Please design the main frame of a tracked panel-washing robot; we build 1,000 a year. z is up from the glass, x forward, y from the middle.

- Track units bolt flat against it at y = ±171. Their 42 mm motors pass inward at x = -228, z = 57.
- A suction unit needs a 128 mm opening at x = -78, y = 0, with four M4 screws on a 145 mm circle.
- Pumps and valves stand inside, above z = 23.
- Covers, tank well and two handles sit on a level at z = 134. The handles are at x = -31, y = ±222, 144 mm long.
- Cross members close it at x = -304 and x = 137.

Keep it at least 18 mm off the glass. Any one handle may carry the whole filled robot, 360 N. The bay gets rain and wash water. Our shop doesn't weld and has no press tools.

Everything hangs on three levels: a low floor, two upright walls for the tracks and a high deck for the covers. One sheet folded four times gives all of them without a weld, as a hat section 342 mm wide over the walls and 512 over the flanges.

I take 5052-H32, which folds well and resists water, 3 mm thick. The handle decides that: 360 N acts 51 mm outside the wall, and over the handle's 144 mm length the flange sees 83 MPa, against a yield near 195.

The floor's underside is at z = 20. It has the 128 mm opening and holes through which water drains. The walls have 44 mm holes for the motors. The deck stops at x = -210 and 130, while floor and walls run on to the cross members. Holes for clinch nuts give the thin sheet threads, so units can be screwed in from one side.

The part in CadQuery (millimetres):

```python
"""Chassis."""

import cadquery as cq

SIDES = (1, -1)  # left, right
DECK_Z = 134  # top of the chassis flanges
COVER_SCREWS = [(-185, 245), (-125, 245), (57, 245)]
HANDLE_X, HANDLE_Y = -31, 222
GRIP_SCREWS = [(x, y) for x in (-55.8, 55.8) for y in (-6.4, 6.4)]
SKIRT_SCREWS = [(-155, 238), (100, 238)]
BUMPER_X = -304
OUTLET_X = 36
TANK_LEG_X = -159
T, BEND = 3.04, 4
FLOOR_Z = 20
CHASSIS_REAR, CHASSIS_FRONT, CHASSIS_HALF = BUMPER_X, 137, 171
DECK_REAR, DECK_FRONT, DECK_HALF = -210, 130, 256
REAR_SCREWS = [(x, z) for x in (-288, -276) for z in (52, 115)]
FRONT_SCREWS = [(119, 100), (119, 117)]
SILL_SCREWS = [(120, y) for y in (-135, 135)]
GROMMET_HOLE = 12
SIDE_GROMMET = (100, 114)
CLEAR = {3: 3.4, 4: 4.5, 5: 5.5, 6: 6.6}
CLINCH = {4: (5.4, 7.9, 2)}  # self-clinching nuts: hole, body, height
NUT_HOLE = CLINCH[4][0]
TRACK_PITCH = 10
TRACK_TEETH = 92
WHEEL_TEETH = 32
WHEELBASE = (TRACK_TEETH - WHEEL_TEETH) * TRACK_PITCH / 2
WHEEL_X, AXLE_Z = -228, 57
IDLER_X = WHEEL_X + WHEELBASE
TRACK_TIP = 47.5
TAB_FRONT = 97
TAB_W = 28
LOAD_D = 56
LOAD_Z = AXLE_Z - TRACK_TIP + LOAD_D / 2
LOAD_X = [WHEEL_X + WHEELBASE / 2 + k * 65 for k in (-1, 0, 1)]
AXLE_SPOTS = [(x, LOAD_Z) for x in LOAD_X] + [(x, 2 * AXLE_Z - LOAD_Z) for x in LOAD_X[::2]]
SENSOR_REACH = 55
SENSOR_REAR = (-282, 52)
CUP_X = WHEEL_X + WHEELBASE / 2
CUP_OPENING = 128
CUP_PCD = 145
WELL_SCREWS = [(-160, 183), (60, 183)]
WELL_DRAINS = [(20, 45), (TANK_LEG_X - 4, 11)]
DRAIN_D = 12
LEG_SCREWS = [(-196.5, y) for y in (-13, 13)]
COUPLING_Y = -100
FILTER_D = 20
UNIT_FEET = {"water pump": ((-135, -142), 104), "vacuum pump": ((-135, -106), 84), "valve": ((-178, -45), 34), "water trap": ((-178, 45), 34), "computer": ((-132, 122), 122), "tank socket": ((OUTLET_X, 0), 42), "water filter": ((83, COUPLING_Y), 38)}  # middle, and the pitch of two screws along x


def unit_screws(unit):
    (x, y), pitch = UNIT_FEET[unit]
    return [(x + side * pitch / 2, y) for side in SIDES]


def cup_screws():
    return [(CUP_X + x * CUP_PCD / 2, y * CUP_PCD / 2) for x, y in ((1, 0), (0, 1), (-1, 0), (0, -1))]


def both_sides(points):
    return [(x, side * y) for x, y in points for side in SIDES]


# the bent sheet: half of its section, mirrored
outer = BEND + T
chassis = (
    cq.Workplane("YZ", origin=(CHASSIS_REAR, 0, 0))
    .moveTo(0, FLOOR_Z)
    .lineTo(CHASSIS_HALF - outer, FLOOR_Z)
    .tangentArcPoint((outer, outer))
    .lineTo(CHASSIS_HALF, DECK_Z - T - BEND)
    .tangentArcPoint((BEND, BEND))
    .lineTo(DECK_HALF, DECK_Z - T)
    .lineTo(DECK_HALF, DECK_Z)
    .lineTo(CHASSIS_HALF + BEND, DECK_Z)
    .tangentArcPoint((-outer, -outer))
    .lineTo(CHASSIS_HALF - T, FLOOR_Z + outer)
    .tangentArcPoint((-BEND, -BEND))
    .lineTo(0, FLOOR_Z + T)
    .close()
    .extrude(CHASSIS_FRONT - CHASSIS_REAR)
    .mirror("XZ", union=True)
)

# the flanges end short of the walls
for x0, x1 in ((-320, DECK_REAR), (DECK_FRONT, 150)):
    chassis = chassis.cut(
        cq.Workplane("XY", origin=(x0, -300, DECK_Z - T - BEND - 1)).box(x1 - x0, 600, 20, centered=False)
    )

floor_nuts = cup_screws() + [at for unit in UNIT_FEET for at in unit_screws(unit)] + LEG_SCREWS
floor = (
    cq.Workplane("XY", origin=(0, 0, FLOOR_Z))
    .pushPoints([(CUP_X, 0)]).circle(CUP_OPENING / 2)
    .pushPoints(floor_nuts).circle(NUT_HOLE / 2)
    .pushPoints(SILL_SCREWS).circle(CLEAR[4] / 2)
    .pushPoints(WELL_DRAINS).circle((DRAIN_D + 2) / 2)
    .pushPoints([UNIT_FEET["water filter"][0]]).circle((FILTER_D + 2) / 2)
    # sensor windows and drains
    .pushPoints(both_sides([(SENSOR_REAR[0], CHASSIS_HALF - 2 * T - SENSOR_REACH)])).circle(32 / 2)
    .pushPoints(both_sides([(-185, 70), (60, 70)]) + [UNIT_FEET["water trap"][0]]).circle(10 / 2)
    .extrude(T)
)

wall = (
    cq.Workplane("XZ")
    .pushPoints([(WHEEL_X, AXLE_Z)]).circle(44 / 2)
    .pushPoints([SIDE_GROMMET]).circle(GROMMET_HOLE / 2)
    .pushPoints(AXLE_SPOTS).circle(CLEAR[6] / 2)
    .pushPoints(REAR_SCREWS).circle(NUT_HOLE / 2)
    .pushPoints(FRONT_SCREWS).circle(CLEAR[4] / 2)
    .extrude(200, both=True)
)

handle_screws = [(HANDLE_X + x, HANDLE_Y + y) for x, y in GRIP_SCREWS]
deck = (
    cq.Workplane("XY", origin=(0, 0, DECK_Z - T))
    .pushPoints(both_sides(handle_screws + COVER_SCREWS)).circle(CLEAR[4] / 2)
    .pushPoints(both_sides(SKIRT_SCREWS + WELL_SCREWS)).circle(NUT_HOLE / 2)
    .extrude(T)
)

# for the tensioners
slot_rear, slot_front = IDLER_X - 14, TAB_FRONT + 9
tensioners = (
    cq.Workplane("XY", origin=((slot_rear + slot_front) / 2, 0, AXLE_Z))
    .box(slot_front - slot_rear, 400, TAB_W + 4)
    .edges("|Y")
    .fillet(3)
)

result = chassis.cut(floor).cut(wall).cut(deck).cut(tensioners)
```
